- Three of these hold the end plate of a spring-applied holding brake at a set distance from its yoke. They also guide the moving armature and keep it from turning.
- Between yoke and end plate lie the armature, 4.8 mm thick, and the friction disc, 5 mm. An air gap of 0.2 mm must be left, and the spacer may add at most 0.02 mm of error either way.
- An M4 screw passes through each spacer and clamps it.
- Spacer centres are on a 99 mm circle. The friction disc, 90 mm across, turns inside them.
- The armature slides on them in notches 8.2 mm wide and passes on up to 8 N m.
- 60,000 a year, dry, warm.

The length is the whole point: 0.2 + 4.8 + 5 = 10 mm, held to ±0.02. A plain turned sleeve does that cheaply from bar, and free-cutting steel suits 60,000 pieces a year.

At 8 mm outside it has 0.2 mm of play in the armature's notches, so the armature slides freely. Its inner side lies at 49.5 - 4 = 45.5 mm radius, 0.5 mm clear of the centred disc. The disc therefore cannot stray far while it is loose during assembly.

If one spacer took all of the armature's torque, it would feel 8 / 0.0495 = 160 N, which is little for a clamped steel sleeve.

The bore is 4.5 mm for the M4 screw. Outer edges are chamfered by 0.3 mm and the bore's edges by 0.2 mm, which keeps their burrs off the end faces and still leaves a ring 1.25 mm wide to stand on. Were the bore's edges left sharp, a burr there would stand proud of the end faces and spoil the ±0.02 mm.

CAD program (OpenSCAD, mm):

```openscad
// Brake spacer.

$fn = 96;

CLEAR_4 = 4.5;
AIR_GAP = 0.2;
ARMATURE_T = 4.8;
DISC_T = 5;
SPACER_D = 8;
SPACER_L = AIR_GAP + ARMATURE_T + DISC_T;
SPACER_EDGE = 0.3;
SPACER_BORE_EDGE = 0.2;  // keeps the bore's burrs off the end faces
outside = SPACER_D;
bore = CLEAR_4;
length = SPACER_L;
edge = SPACER_EDGE;
bore_edge = SPACER_BORE_EDGE;

module ring() {
    rotate_extrude()
        polygon([
            [bore / 2 + bore_edge, 0],
            [outside / 2 - edge, 0],
            [outside / 2, edge],
            [outside / 2, length - edge],
            [outside / 2 - edge, length],
            [bore / 2 + bore_edge, length],
            [bore / 2, length - bore_edge],
            [bore / 2, bore_edge]
        ]);
}

ring();
```
